- Throws the water jet that drives a pool cleaner's turbine.
- Datum: the outer face of the seat on the turbine's ASA cover; z runs inward with the jet.
- The seat's bore is 9.1 and 5.5 long.
- The rotor, 36 in radius, turns about an axis 44 inward from the datum and 30 below the jet's line. Its vanes are hollow toward the jet, and at the rim they lean 33° back toward it.
- Outside, a soft tube of 8 bore and 12 outside brings the water. A clamp with a 5 mm band closes on it.
- Supply 2.2 bar; the turbine needs 0.09 N m at 360 rpm and may use 0.15 l/s.
- Chlorinated water. One per cleaner, 20,000 a year.

With 0.09 N m at 30 mm, the jet must push with 3 N. Water at 2.2 bar could leave at 21 m/s; allowing for losses I count on 19. A 3.2 mm bore then passes 8.04 mm² × 19 = 0.15 l/s and gives 2.9 N on a vane at rest. At 360 rpm the vanes retreat at 1.1 m/s, so merely stopping the water would give 0.153 × 17.9 = 2.7 N. But they are hollow and throw it back: a tenth of its speed is enough, as 2.73 × 1.1 = 3.0 N, and their lean at the rim can return up to half (sin 33° = 0.54).

The tip reaches 17 mm in and tapers to 5.4 mm across. Its lower edge is then 38.4 mm from the rotor's axis, 2.4 clear of the vanes, so the jet has little way to spread.

I mould it in ASA, so that solvent cement joins it to the cover. A 9 mm plug fills the first 5 mm of the seat and a 13 mm flange stops it there. The barb is 12 mm long, 8.4 across with a 9.4 ridge, and leaves room for the clamp. One ground pin forms the bore, which narrows from 6 mm at the barb to 3.2 at the tip.

The part in build123d (millimetres):

```python
"""Turbine nozzle. z points with the jet; the flange bears on z = 0."""

from build123d import *

NOZZLE_D = 9
NOZZLE_L = 17
JET_BORE = 3.2
BARB_D = 8.4
BARB_RIDGE_D = 9.4
BARB_BORE = 6
BARB_L = 12
HOSE_BORE = 8
CUT = Mode.SUBTRACT


def outline(corners):
    """A sketch through (x, y) corners; a third number rounds that corner."""
    clockwise = sum(a[0] * b[1] - b[0] * a[1] for a, b in zip(corners, [*corners[1:], corners[0]])) < 0
    with BuildSketch() as sketch:
        Polygon(*[c[:2] for c in (corners[::-1] if clockwise else corners)], align=None)
        for c in corners:
            if len(c) > 2:
                fillet(sketch.vertices().sort_by_distance((*c[:2], 0))[0], c[2])
    return sketch.sketch


def turn(profile, at=Plane.XY, mode=Mode.ADD, arc=360):
    """Revolves a sketch, or (radius, height) corners, about the normal of a plane."""
    with BuildPart() as feature:
        revolve(Plane.XZ * (outline(profile) if isinstance(profile, list) else profile), Axis.Z, arc)
    add(at * feature.part, mode=mode)


def barb(at, length=BARB_L):
    turn([(0, 0), (BARB_D / 2, 0), (BARB_D / 2, length - 4), (BARB_RIDGE_D / 2, length - 3.8), (HOSE_BORE / 2 - 0.1, length), (0, length)], at)


with BuildPart() as nozzle:
    turn([(0, -2), (NOZZLE_D / 2 + 2, -2), (NOZZLE_D / 2 + 2, 0), (NOZZLE_D / 2, 0), (NOZZLE_D / 2, 5), (JET_BORE / 2 + 1.1, NOZZLE_L), (0, NOZZLE_L)])
    barb(Plane((0, 0, -2), z_dir=(0, 0, -1)))
    turn([(0, -2 - BARB_L), (BARB_BORE / 2, -2 - BARB_L), (BARB_BORE / 2 - 0.25, 6), (JET_BORE / 2 + 0.05, NOZZLE_L - 3), (JET_BORE / 2, NOZZLE_L), (0, NOZZLE_L)], mode=CUT)

result = nozzle.part
```
